A drone's camera is tilted by hand from level to 50° down and must stay where it is put. This is the front half of its housing, with z along the line of sight, x along the tilt axis and the origin where they cross.

The camera module is a block 8 x 8 mm from z -0.2 to 4.4, with a 7 mm lens reaching z 8.8. The body's nose leaves a radius of 9.4 mm, between walls at x ±9.6 that have 3.4 mm holes on the axis. Beyond them, saddles bored 3.2 mm stand at x ±14.85 to ±16.05. Fixed ribs at x ±12.75 to ±13.95 end level with the axis, 4.3 to 5.5 mm before and behind it, and can serve as stops. Friction comes from 3 x 1 mm O-rings. The rear half has 1.5 mm pegs at y ±5.9, 2.6 mm long. 100,000 a year.

Stubs, stops and lens seat must keep their places to one another, so they are one ABS moulding, parted through the tilt axis.

The shell is 18 mm across at the rim with a wall of about 1 mm, which leaves 0.4 mm to the nose's opening. A 7.1 mm hole guides the lens, a sleeve behind it meets the module's front at z 4.4, and two ribs hold the block sideways.

The 3 mm stubs run out to x ±16.55, through the full width of the saddles. On each stub a sector of 6 mm radius covers 130°. Between two ribs half a turn apart it can move 180 - 130 = 50°, which is the travel wanted.

The sector's outer face stands 0.85 mm from the saddle. The 1 mm O-ring between them is squeezed by 0.15 mm and gives the friction without a screw or spring.

Two holes, 1.6 mm wide and 3 mm deep, take the rear half's pegs.

CAD program (CadQuery, mm):

```python
"""Camera barrel. Front half of the housing, with the stubs and the sectors that end its travel."""

import math
import cadquery as cq

WALL = 1.0
DRAFT = 1.0
PLAY = 0.1
CAMERA_R = 9
CAMERA_NOSE = 9
CAMERA_TRAVEL = 50
LENS_D = 7
SENSOR_W = 8
SENSOR_FRONT = 4.4
STUB_D, SADDLE_X, SECTOR_R, RING_GAP = 3, 14.85, 6, 0.85
CAMERA_PEG_Y = 5.9
CAMERA_PEG_D = 1.6


def tan(degrees):
    return math.tan(math.radians(degrees))


def peg(x, y, root, tip, d, draft=DRAFT):
    """A drafted boss, or the pin that cores a hole: d across at its tip."""
    height = abs(tip - root)
    return cq.Solid.makeCone(d / 2 + height * tan(draft), d / 2, height, cq.Vector(x, y, root), cq.Vector(0, 0, tip - root))


def pad(x0, x1, y0, y1, root, tip, draft=0.6):
    """A drafted rib or block, with these sizes at its tip."""
    grow = abs(tip - root) * tan(draft)
    w, l = abs(x1 - x0), abs(y1 - y0)
    plane = cq.Plane(origin=((x0 + x1) / 2, (y0 + y1) / 2, root), xDir=(1, 0, 0), normal=(0, 0, tip - root))
    return cq.Workplane(plane).rect(w + 2 * grow, l + 2 * grow).extrude(abs(tip - root), taper=draft)


def on_arc(degrees):
    a = math.radians(degrees)
    return SECTOR_R * math.cos(a), SECTOR_R * math.sin(a)


face, far = CAMERA_NOSE - WALL, SECTOR_R + 1
sweep = 180 - CAMERA_TRAVEL
sector = (
    cq.Workplane("YZ")
    .lineTo(0, -SECTOR_R)
    .threePointArc(on_arc(-90 + sweep / 2), on_arc(-90 + sweep))
    .close()
    .extrude(1, both=True)
    .union(cq.Workplane("YZ").circle(STUB_D / 2 + 1.2).extrude(1, both=True))
    .intersect(
        cq.Workplane("XZ")
        .polyline([(0.6, 0), (0.5, far), (-0.5, far), (-0.6, 0), (-0.5, -far), (0.5, -far)])
        .close()
        .extrude(far, both=True)
    )
)

barrel = (
    cq.Workplane(obj=peg(0, 0, 0, CAMERA_NOSE, 2 * CAMERA_R - 0.6, math.degrees(math.atan(0.3 / CAMERA_NOSE))))
    .edges(">Z")
    .fillet(0.7)
    .cut(peg(0, 0, 0, face, 2 * (CAMERA_R - WALL) - 0.6, 2))
    .union(peg(0, 0, face, SENSOR_FRONT, LENS_D + 2.2))
)
for s in (1, -1):
    stub = (
        cq.Workplane("YZ", origin=(s * (CAMERA_R - WALL), 0, 0))
        .circle(STUB_D / 2)
        .extrude(s * (SADDLE_X + 1.7 - CAMERA_R + WALL))
    )
    barrel = (
        barrel.union(peg(0, s * CAMERA_PEG_Y, face, 0, 3.5))
        .union(pad(-1, 1, s * CAMERA_PEG_Y, s * (CAMERA_R - 0.7), face, 0))
        .union(pad(s * (SENSOR_W / 2 + 0.1), s * (SENSOR_W / 2 + 1.1), -2.6, 2.6, face, SENSOR_FRONT - 2.4, 0.5))
        .union(stub)
        .union(sector.translate((s * (SADDLE_X - RING_GAP - 0.6), 0, 0)))
        .cut(cq.Workplane("XY").center(0, s * CAMERA_PEG_Y).circle(CAMERA_PEG_D / 2).extrude(3))
    )

result = (
    barrel.cut(peg(0, 0, 0, CAMERA_NOSE, LENS_D + PLAY))
    .cut(peg(0, 0, CAMERA_NOSE, CAMERA_NOSE - 0.4, LENS_D + 0.7, 35))
)
```
